This is the inner member of a robot thumb, between the knuckle and the tip, and it bends 49°. From the knuckle pin, x toward the tip and z out of the back: the knuckle's nose is 6 mm wide and rises to z = 6.6, with a 3 mm pin 18 mm long; an actuator rod with an eye 6 mm wide bends the thumb by pulling on a 3 mm pin 16 mm long, 10 mm from the origin and 50° below x, with 200 N, and holds up to 400 N; the tip's lug, also 6 mm wide, turns on a 2 mm pin at x = 28. A steel link 1.5 mm thick crosses from x = 3.2, z = 3.8 on the knuckle to a 2 mm pin in the tip's lug at x = 31.2, z = −3.8, which must be fitted with the thumb assembled; 100 members are needed a year.

Both neighbours have a 6 mm lug in the middle, so the member becomes a fork at each end, with gaps of 6.6 mm. A slot 2.2 mm wide joins the forks and lets the link cross from above the first pin to below the second. That shape suits sintered PA12.

The actuator's pull sets the crank. Its pin bears in two cheeks of 4.7 mm each, so 400 N makes 400 / (3 × 9.4) = 14 MPa, which nylon bears. About 1.9 mm of material surrounds the hole.

Printed holes are too rough to run on. The 3 mm and 2 mm pin holes are therefore reamed 0.02 mm over size.

The body is 21 mm wide at the knuckle and narrows toward the tip. A dome covers the knuckle's gap as the thumb bends. At the outer joint a short slot through the cheeks lets the link's pin be driven in after the tip is in place.

CAD program (build123d, mm):

```python
"""Thumb phalanx."""

import math
from types import SimpleNamespace as Sizes
from build123d import *

FINGER = Sizes(name="Finger", length=43, width=18.5, tip_width=17, pin=16, bend=80, force=100, peak=150, holds=300, speed=12)
THUMB = Sizes(name="Thumb", length=28, width=21, tip_width=20, pin=18, bend=49, force=200, peak=300, holds=400, speed=6)  # geared lower, for it opposes four fingers
ROOT_RADIUS, JOINT_RADIUS, LUG, LUG_PLAY, SLIT = 9, 7.5, 6, 0.3, 2.2
DOME = (10.2, 7)  # its radius in the middle and at the sides
CRANK, LINK_CRANK, DRIVE_PIN, PIN, PIN_PLAY, EYE = 10, 5, 3, 2, 0.02, 3.4  # every running hole is reamed
KNUCKLE_TOP = 6.6


def polar(radius, angle):
    return radius * math.cos(math.radians(angle)), radius * math.sin(math.radians(angle))


def pin_holes(points, diameter):
    with BuildSketch(Plane.XZ) as sketch:
        with Locations(*points):
            Circle(diameter / 2)
    extrude(sketch.sketch, THUMB.width, both=True, mode=Mode.SUBTRACT)


def crank_pin(bend):
    """Where the actuator's rod takes hold of the phalanx, as (x, z)."""
    return polar(CRANK, FINGER.bend / 2 - 90 - bend)


def block(x0, x1, y0, y1, z0, z1, mode, frame=Location()):
    with Locations(frame * Pos(x0, y0, z0)):
        Box(x1 - x0, y1 - y0, z1 - z0, align=Align.MIN, mode=mode)


def digit_sections(rows, frame=Location()):
    """Rounded sections from rows of x, width, lowest z, highest z."""
    sections = []
    for x, width, z0, z1 in rows:
        with BuildSketch(Plane(frame * Plane.YZ.offset(x).location)) as section:
            with Locations((0, (z0 + z1) / 2)):
                RectangleRounded(width, z1 - z0, 0.3 * min(width, z1 - z0))
        sections.append(section.sketch)
    return sections


d = THUMB

gap, roof = LUG / 2 + LUG_PLAY, KNUCKLE_TOP + LUG_PLAY
with BuildPart() as part:
    loft(digit_sections([(-ROOT_RADIUS - 1, d.width, -ROOT_RADIUS + 0.2, ROOT_RADIUS - 0.2), (d.length + JOINT_RADIUS + 1, d.tip_width, -JOINT_RADIUS + 0.5, JOINT_RADIUS - 0.5)]))
    with BuildSketch(Plane.XZ):
        Circle(ROOT_RADIUS)
        Rectangle(d.length, 2 * ROOT_RADIUS + 2, align=(Align.MIN, Align.CENTER))
        with Locations((d.length, 0)):
            Circle(JOINT_RADIUS)
    extrude(amount=d.width, both=True, mode=Mode.INTERSECT)
    with BuildSketch(Plane.XZ):
        with Locations((3, -1)):
            Circle(ROOT_RADIUS - 3.5)
        with Locations(crank_pin(0)):
            Circle(EYE)
        with Locations(Pos(*crank_pin(0)) * Rot(0, 0, FINGER.bend / 2 - 10)):
            Rectangle(2 * EYE, CRANK - 3, align=(Align.CENTER, Align.MIN))
    extrude(amount=FINGER.pin / 2, both=True)
    with BuildSketch():
        with BuildLine():
            crown = ThreePointArc((DOME[1], 1 - d.width / 2), (DOME[0], 0), (DOME[1], d.width / 2 - 1))
            Polyline(crown @ 0, (0, 1 - d.width / 2), (0, d.width / 2 - 1), crown @ 1)
        make_face()
    revolve(axis=-Axis.Y, revolution_arc=180)
    with BuildSketch(Plane.XZ):
        Polygon((-DOME[0] - 1, roof), (-DOME[0] - 1, -12), (CRANK + 0.5, -12), (CRANK + 0.5, -5), (ROOT_RADIUS - 1, -1), (0, roof), align=None)
        Circle(ROOT_RADIUS - 0.5)
    extrude(amount=gap, both=True, mode=Mode.SUBTRACT)
    block(d.length - JOINT_RADIUS - 0.5, d.length + JOINT_RADIUS + 1, -gap, gap, -10, 10, Mode.SUBTRACT)
    block(0, d.length, -SLIT / 2, SLIT / 2, -10, 5.8, Mode.SUBTRACT)
    pin_holes([(0, 0), crank_pin(0)], DRIVE_PIN + PIN_PLAY)
    pin_holes([(d.length, 0)], PIN + PIN_PLAY)
    with BuildSketch(Plane.XZ):
        with Locations(Pos(d.length, 0) * Rot(0, 0, FINGER.bend / 2 - 10) * Pos(0, -LINK_CRANK)):  # the link's pin goes in through this slot
            SlotCenterToCenter(PIN, PIN + 0.4)
    extrude(amount=d.width, both=True, mode=Mode.SUBTRACT)

result = part.part
```
